Needed: the flexible element between a pump motor's drive cap and its impeller, 60,000 a year.

- Cap: four lobes of 2.3 mm radius, centred 2.2 mm from the axis, 7.5 mm long.
- Impeller cavity: four lobes of 3.6 mm radius on the same centres, narrowing by 0.55 degrees a side, 9 mm deep. The cap's inner end stands 1.5 mm short of the cavity's floor.
- A fixed part lies 1 mm outside the cavity's mouth and must not be touched.
- Passes up to 0.1 N m, softens starting shock and allows for slight misalignment.
- Stays in the impeller when the cap's shaft is pulled out.
- Always under salt water at up to 30 °C.

Rubber that is squeezed has to go somewhere, and here it can only grow toward the mouth. That decides the length.

I compression mould the boot in EPDM, which stands up to salt water. Its outer lobes have a 3.75 mm radius and its inner ones 2.2 mm, so both faces grip. The wall is 1.55 mm free and about 1.26 mm fitted, a squeeze of some 19%.

The free length is 7 mm. With its volume unchanged it grows to about 8.6 mm, inside the 9 mm cavity, so it stays clear of the fixed part. A 1.5 mm floor fills the space behind the cap and cushions it endways. The lobes carry torque by their shape, so the drive doesn't depend on friction or glue.

CAD program (FreeCAD, mm):

```python
"""Coupling boot. z runs along the axis: the cavity's mouth is at z = 41, its floor at z = 46.5."""

import math

import FreeCAD as App
import Part
from FreeCAD import Vector

SHAFT_END = 46.5
DRUM_AT = 83.5
DRUM_L = 85
DISC = 2
DRUM_FROM = DRUM_AT - DRUM_L / 2
DRIVE_AT, LOBE_CIRCLE, CAP_LOBE, BOOT_LOBE, BOOT_FLOOR = DRUM_FROM - DISC, 2.2, 2.3, 3.6, 1.5
BOOT_FROM = DRIVE_AT + 2


def lobes(r, length):
    centre = LOBE_CIRCLE / math.sqrt(2)
    notch = centre + math.sqrt(r**2 - centre**2)  # where neighbouring lobes meet
    tip = (LOBE_CIRCLE + r) / math.sqrt(2)
    points = [
        Vector(x, y, BOOT_FROM)
        for x, y in (
            (notch, 0),
            (tip, tip),
            (0, notch),
            (-tip, tip),
            (-notch, 0),
            (-tip, -tip),
            (0, -notch),
            (tip, -tip),
            (notch, 0),
        )
    ]
    arcs = [Part.Arc(*points[i : i + 3]).toShape() for i in range(0, 8, 2)]
    solid = Part.Face(Part.Wire(arcs)).extrude(Vector(0, 0, length))
    upright = [e for e in solid.Edges if abs(e.Vertexes[0].Z - e.Vertexes[-1].Z) > length / 2]
    return solid.makeFillet(0.5, upright)


boot = lobes(BOOT_LOBE + 0.15, SHAFT_END + BOOT_FLOOR - BOOT_FROM).cut(
    lobes(CAP_LOBE - 0.1, SHAFT_END - BOOT_FROM)
)

result = boot
Part.show(result)
```
